One per robot hand, 150 a year, this part carries the thumb and its servo on a swinging yoke. Origin on the thumb's hinge, x toward the thumb, y out of its back, z along the hinge: a 2.5 mm pin takes a thumb with 11.3 mm between its cheeks; a link 1.5 mm thick is anchored at (4.4, 2.8); the thumb bends from 40 degrees outward to 50 inward, and needs a stop 2 degrees past the outward end, where its 5 mm boss stands 8.5 mm out at -44 degrees. The servo case fills x -39 to -14 below y = -7.1, its ears seat at y = -12.6 with M2 screws at x = -41.6 and -11.4, z = 3.2, and it reacts 380 N; the yoke's face is at z = 1, with a 2 mm dowel at (-50.1, -13.2) and M2 screws 3 mm either side on a line falling 22 degrees, its lug ending 3 mm above that line and its rebate 3 mm below it; covers clamp at (-18, -0.5) from z = -5.5 to 5.5 and at (-47, -8) from z = -3 to 5.5, with 4 mm spigots on the upper faces; a stall of the yoke's drive presses on the bent thumb's pad along z with 170 N, 66 mm from the dowel along the screws' line, and so twists the yoke joint with about 11 N m.

The joint to the yoke decides the material. A stall may stress it to about 320 MPa, an estimate still to be tested, so I mill the cradle from 7075, which yields at 503. The lap there is 4.5 mm thick, from the yoke's face to the cradle's outer face at z = 5.5 mm. The dowel locates it and two screws clamp it. The 11 N m pries the lap off the yoke's face: about the lap's far end, 71 mm from the load, the 170 N makes 12 N m. The screws stand 2.6 and 8.6 mm from that end, so at 1.4 kN each they hold 15.7 N m. They must therefore be ordered as class 12.9 and tightened to about 0.55 N m; class 8.8 gives some 0.9 kN each and holds only 10 N m. A stall of the thumb's own servo turns the lap about the dowel, with about 3 N m. Friction holds 1.3 of that. With dowel and screws alone, the lap would slip by 2 degrees in the screws' clearance, which is 3 mm at the thumb's pad. So the cradle has a shoulder 0.02 mm off the end of the yoke's lug, which stops the lap both ways. It bears 4 mm to the side of the dowel, so the other 1.7 N m puts some 0.43 kN on the shoulder and as much on the 2 mm dowel, about 135 MPa in shear. I hold the shoulder's distance from the dowel's hole to 0.01 mm either way, and ask the yoke's designer to hold the lug's end, 3 mm from the dowel, as closely. With the dowel's own play, the lap can then turn by 0.7 degrees at most, or 1.2 mm at the pad. Threadlocker keeps that slip from loosening the two screws.

The rest is a plate up to 11 mm thick. At the thumb end it forms the root, with a 4 mm bush across the full width so that side loads on the thumb have a long bearing. A slit of 1.8 mm lets the link swing in the middle plane, its anchor pin held on both sides.

The servo lies between two walls 25.05 mm apart. They take the 380 N directly, so the ear screws only hold it down.

Under the root a ledge catches the thumb's boss 2 degrees past its range. Without it, a push from outside would drive crank and rod on toward dead centre. Two shallow 4 mm recesses locate the cover's spigots.

CAD program (CadQuery, mm):

```python
"""Thumb cradle."""

import math
import cadquery as cq


def polar(radius, degrees):
    angle = math.radians(degrees)
    return complex(radius * math.cos(angle), radius * math.sin(angle))


PIN = 2
PIN_BORE = 2.05
RUN = 0.04                           # a reamed bore over its ground journal; pressing closes a bush by 0.01, which leaves 0.03 to run in
SNUG = 0.02                          # a reamed seat over a journal that stands still in it
JOURNAL = PIN_BORE - RUN
LEAD_IN = 0.3
CLEAR = {1.6: 1.8, 2: 2.2, 2.5: 2.7, 3: 3.4}
SERVO_L = 25
SERVO_W = 13
SERVO_NOSE = 6.5
SERVO_TAIL = SERVO_NOSE - SERVO_L
EAR_L = 4.8
EAR_T = 2
EAR_HOLE = 2.6
EAR_DROP = 6
EAR_SCREWS = (SERVO_TAIL - EAR_HOLE, SERVO_NOSE + EAR_HOLE)
SEAT_PLAY = 0.05
SERVO_LIFT = 0.1
SCREW_DEPTH = 5.5
LINK_SLOT = 1.8
KNUCKLE_W = 11
STOP_ANGLE = 2
KNUCKLE_BUSH_D = 4
THUMB_PIVOT, POD_TILT = complex(68, 46.5), 22
BEND_RANGE = (-40, 50)
THUMB_ANCHOR, THUMB_DRIVE_PIN = polar(5.2, 33), polar(8.5, -86)  # the rod's end lies open under the thumb's root
DRIVE_BOSS_D = 5
BEND_SERVO = complex(-20.5, -13.6)
BEND_SERVO_Z = 9.2
POD_SCREWS = [(-18, -0.5), (-47, -8)]
POD_SPIGOT = (4, 1.5)
ROOT_Y, ROOT_NOSE, ROOT_SLIT_X = 7.6, 6, -5
ROOT_UNDER, ROOT_LEDGE = -3.1, 9
YOKE_W = 6
YOKE_BRIDGE_Y = (10, 13)
YOKE_LUG_Y = 18.5
LAP_SCREWS = (23.5, 29.5)
LAP_SCREW_Y = 15.5
LAP_Z = 1
LAP_END_Y = YOKE_BRIDGE_Y[1] - 0.2
LAP_STOP_Y = YOKE_LUG_Y + SNUG       # a shoulder that meets the end of the yoke's lug, and so keeps the lap from turning about its dowel
LAP_PIN = complex(sum(LAP_SCREWS) / 2, LAP_SCREW_Y)
FAR = 60


def xy(point):
    return point.real, point.imag


def heading(point):
    return math.degrees(math.atan2(point.imag, point.real))


def outline(*corners):
    """A sketch through corners (x, y) or (x, y, radius)."""
    points = [corner[:2] for corner in corners]
    sketch = cq.Sketch().polygon(points + points[:1])
    for x, y, radius in (corner for corner in corners if len(corner) == 3):
        sketch = sketch.reset().vertices(cq.selectors.NearestToPointSelector((x, y, 0))).fillet(radius)
    return sketch.reset()


def slab(x0, x1, y0, y1, z0, z1):
    return cq.Workplane("XY").box(x1 - x0, y1 - y0, z1 - z0, centered=False).translate((x0, y0, z0))


def cross_holes(points, diameter, z0=-FAR, z1=FAR):
    return cq.Workplane("XY", origin=(0, 0, z0)).pushPoints(points).circle(diameter / 2).extrude(z1 - z0)


def bush_seat(diameter, width):
    """A hole through the origin, along z, with a lead-in at both faces."""
    radius, half = diameter / 2, width / 2
    return (
        cq.Workplane("XZ")
        .polyline([(0, -half), (radius + LEAD_IN, -half), (radius, LEAD_IN - half), (radius, half - LEAD_IN), (radius + LEAD_IN, half), (0, half)])
        .close()
        .revolve(360, (0, 0), (0, 1))
    )


def in_pod(x, y):
    """A point in the yoke's own frame, given in the cradle's."""
    return xy((complex(x, y) - THUMB_PIVOT) / polar(1, POD_TILT))


CRADLE_SEAT, CRADLE_POSTS = BEND_SERVO.imag + SERVO_W / 2 + SERVO_LIFT, BEND_SERVO.imag + EAR_T / 2
CRADLE_WALLS, CRADLE_LEG = (BEND_SERVO.real + SERVO_TAIL - SEAT_PLAY / 2, BEND_SERVO.real + SERVO_NOSE + SEAT_PLAY / 2), BEND_SERVO.real + SERVO_TAIL - EAR_L - 0.6

seat, posts, leg, (x0, x1) = CRADLE_SEAT, CRADLE_POSTS, CRADLE_LEG, CRADLE_WALLS
stop = heading(THUMB_DRIVE_PIN) - BEND_RANGE[0] + STOP_ANGLE + math.degrees(math.asin(DRIVE_BOSS_D / 2 / abs(THUMB_DRIVE_PIN)))
ledge_root, ledge_tip = (xy(polar(radius, stop)) for radius in (ROOT_UNDER / math.sin(math.radians(stop)), ROOT_LEDGE))
lap_end, lap_low, (spigot_d, spigot_l) = LAP_SCREWS[1] + 2.8, LAP_END_Y, POD_SPIGOT
side = outline(
    (ROOT_NOSE, ROOT_Y, 3.5), (-9, ROOT_Y - 0.5, 3), (-20, 3.2, 3), (-41, -2, 4),
    (*in_pod(LAP_SCREWS[0] - 2.6, YOKE_LUG_Y + 0.5), 3), (*in_pod(LAP_SCREWS[0] - 2.6, lap_low), 1.5),
    (*in_pod(lap_end, lap_low), 1.5), (leg, posts - EAR_T), (leg, posts), (x0, posts), (x0, seat), (x1, seat), (x1, posts), (x1 + EAR_L, posts),
    (x1 + EAR_L, ROOT_UNDER, 2.1), (*ledge_root, 2.1), (*ledge_tip, 0.5), (ledge_tip[0], 2, 3),
)

# the thumb's slit, the leg's thinner end and the lap on the yoke
lap = (
    slab(0, FAR - 20, 0, LAP_STOP_Y, -FAR, LAP_Z)
    .translate((-THUMB_PIVOT.real, -THUMB_PIVOT.imag, 0))
    .rotate((0, 0, 0), (0, 0, 1), -POD_TILT)
    .intersect(slab(-FAR - 10, leg + 3, -FAR, FAR, -FAR, FAR))
)
cradle = (
    cq.Workplane("XY", origin=(0, 0, -KNUCKLE_W / 2))
    .placeSketch(side)
    .extrude(KNUCKLE_W)
    .cut(slab(ROOT_SLIT_X, FAR, -FAR, FAR, -LINK_SLOT / 2, LINK_SLOT / 2))
    .cut(slab(-FAR - 10, leg + 1.5, -FAR, FAR, -FAR, -YOKE_W / 2))
    .cut(lap)
)

# bush, pins, screws and spigots
cradle = (
    cradle
    .cut(bush_seat(KNUCKLE_BUSH_D, KNUCKLE_W))
    .cut(cross_holes([xy(THUMB_ANCHOR)], PIN))
    .cut(cross_holes([in_pod(*xy(LAP_PIN))], JOURNAL + SNUG))
    .cut(cross_holes([in_pod(x, LAP_SCREW_Y) for x in LAP_SCREWS] + POD_SCREWS, CLEAR[2]))
    .cut(cross_holes(POD_SCREWS, spigot_d, KNUCKLE_W / 2 - spigot_l - 0.2, FAR))
)

# the two screws of the servo's seat
servo_screws = (
    cq.Workplane("XZ", origin=(BEND_SERVO.real, BEND_SERVO.imag - EAR_T / 2, BEND_SERVO_Z - EAR_DROP))
    .pushPoints([(x, 0) for x in EAR_SCREWS])
    .circle(1)
    .extrude(-(EAR_T + SCREW_DEPTH))
)
result = cradle.cut(servo_screws)
```
